Between a rod's shoulder and its piston, in a 10 mm air cylinder bore, a ring magnet 9 mm outside, 6 mm inside and 2 mm thick has to be carried so that switches outside can sense it. Taking the shoulder as datum, the rod is 5.97 mm across in front and 3.47 mm behind, where the piston follows with a 3.5 mm bore broken by 0.3 mm; riveting the piston on presses the stack together with about 1.3 kN, which the brittle magnet must not feel. A 9 mm polyurethane ring around the rod bears on the front face and passes on the end-of-stroke blow; the yearly need is 10,000.

The riveting force needs its own path past the magnet. A 5.8 mm sleeve runs through the magnet and ends 0.2 mm beyond it, so the piston seats on metal. With its lead-in and the piston's broken edge, the seat is still 11 mm², good for about 3 kN at the yield of 6061-T6.

A flange 9 mm across and 1 mm thick backs the magnet and gives the polyurethane ring a flat face 8.4 mm across to press on. Total length is 1 + 2 + 0.2 = 3.2 mm.

Aluminium does not divert the magnet's field as plain steel would. The piece is turned from bar, with sleeve, flange and 3.5 mm bore in one chucking. A 0.3 mm chamfer at the front of the bore clears the corner of the rod's shoulder.

CAD program (CadQuery, mm):

```python
"""Magnet holder."""

import math

import cadquery as cq

EDGE = 0.3  # broken edges and lead-ins
PISTON_BORE = 3.5
MAGNET_D = 9
MAGNET_T = 2
HOLDER_FLANGE_T, HOLDER_SLEEVE_D = 1, 5.8
SLEEVE_LEAD_L, SLEEVE_LEAD_ANGLE = 0.4, 15  # leaves the piston a seat of 11 mm2, which bears 3 kN
HOLDER_L = HOLDER_FLANGE_T + MAGNET_T + 0.2  # the sleeve, not the brittle magnet, bears the rivet's load

sleeve_lead_w = SLEEVE_LEAD_L * math.tan(math.radians(SLEEVE_LEAD_ANGLE))

holder = (
    cq.Workplane("XZ")
    .polyline([
        (PISTON_BORE / 2, 0),
        (MAGNET_D / 2, 0),
        (MAGNET_D / 2, HOLDER_FLANGE_T),
        (HOLDER_SLEEVE_D / 2, HOLDER_FLANGE_T),
        (HOLDER_SLEEVE_D / 2, HOLDER_L - SLEEVE_LEAD_L),
        (HOLDER_SLEEVE_D / 2 - sleeve_lead_w, HOLDER_L),
        (PISTON_BORE / 2, HOLDER_L),
    ])
    .close()
    .revolve(360, (0, 0, 0), (0, 1, 0))
    .faces("<Z")
    .edges()
    .chamfer(EDGE)
)

result = holder
```
